Three reduction stages in each of a solar tracker's two gearboxes use this same gear, which makes 18,000 a year. It is driven by an 11-tooth pinion of module 0.5, with a 25 degree pressure angle and a profile shift of +0.25, at 11.25 mm centres. It sits fast on the hardened, ground seat of the next pinion, 4.33 mm across, or 4.335 in the last stage. Along its axis there is 3.1 mm before the next gear, and a fixed post of 8.3 mm diameter stands 13.2 mm from the axis. The worst stage passes 1.47 N m in a jam, at a few turns a minute, in grease.

The centre distance gives 34 teeth: 0.5 × (11 + 34)/2 = 11.25 mm. A shift of -0.25 matches the pinion's and keeps that distance. It also brings the tips in to 8.88 mm radius, clear of the post.

A plain disc without a hub can be pressed to shape, and 18,000 a year pays for the tool. I use sintered steel, hardened, with only the bore ground.

The width is 2.8 mm, which leaves 0.3 mm to the next gear. In a jam the teeth carry 1.47/0.0085 = 173 N. Root fillets of 0.15 mm soften the notch.

The bore is 4.3 mm, so the seat grips by 0.03 mm or more. Holding 1.47 N m by friction at 0.12 needs about 150 MPa of pressure over that width, which is why the fit is heavy and has no key.

The model, in CadQuery:

```python
"""Spur gear."""

from math import acos, cos, degrees, hypot, pi, radians, sin, sqrt, tan
import cadquery as cq

PRESSURE_ANGLE = 25  # of the spur stages, for stout roots
ROOT_FILLET = 0.3  # modules
BACKLASH = 0.025  # off each tooth
MODULE = 0.5
GEAR_TEETH = 34
SHIFT = 0.25  # plus on the pinions, minus on the gears
GEAR_BORE = 4.3  # pressed on the seat of the next pinion
GEAR_W = 2.8


def polar(r, angle):
    return r * cos(radians(angle)), r * sin(radians(angle))


def gear_outline(module, teeth, shift, addendum=1, pressure_angle=PRESSURE_ANGLE, backlash=BACKLASH):
    """Involute teeth with filleted roots, the first one centred on +x."""
    pitch = module * teeth / 2
    pressure = radians(pressure_angle)
    base, tip, root = pitch * cos(pressure), pitch + module * (addendum + shift), pitch - module * (1.25 - shift)
    involute = lambda angle: tan(angle) - angle
    at_pitch = (pi / 2 + 2 * shift * tan(pressure)) / teeth - backlash / pitch / 2
    half = lambda r: degrees(at_pitch + involute(pressure) - involute(acos(min(base / r, 1))))
    blend = ROOT_FILLET * module
    # the fillet runs into the involute
    start = hypot(base, sqrt((root + blend) ** 2 - base**2) - blend)
    foot = half(root + blend) + degrees(blend / base)
    radii = [start + (tip - start) * (k / 4) ** 1.5 for k in range(5)]

    outline = cq.Workplane("XY").moveTo(*polar(root, -foot))
    for k in range(teeth):
        mid = 360 * k / teeth
        rising = [polar(r, mid - half(r)) for r in radii]
        falling = [polar(r, mid + half(r)) for r in reversed(radii)]
        outline = (
            outline.radiusArc(rising[0], blend)
            .spline(rising[1:], includeCurrent=True)
            .threePointArc(polar(tip, mid), falling[0])
            .spline(falling[1:], includeCurrent=True)
            .radiusArc(polar(root, mid + foot), blend)
            .threePointArc(polar(root, mid + 180 / teeth), polar(root, mid + 360 / teeth - foot))
        )
    return outline.close()


GEAR = (MODULE, GEAR_TEETH, -SHIFT)
teeth = GEAR
width = GEAR_W
bore = GEAR_BORE

gear = (
    gear_outline(*teeth)
    .extrude(width)
    .faces(">Z")
    .workplane(origin=(0, 0, 0))
    .hole(bore)
)

result = gear
```
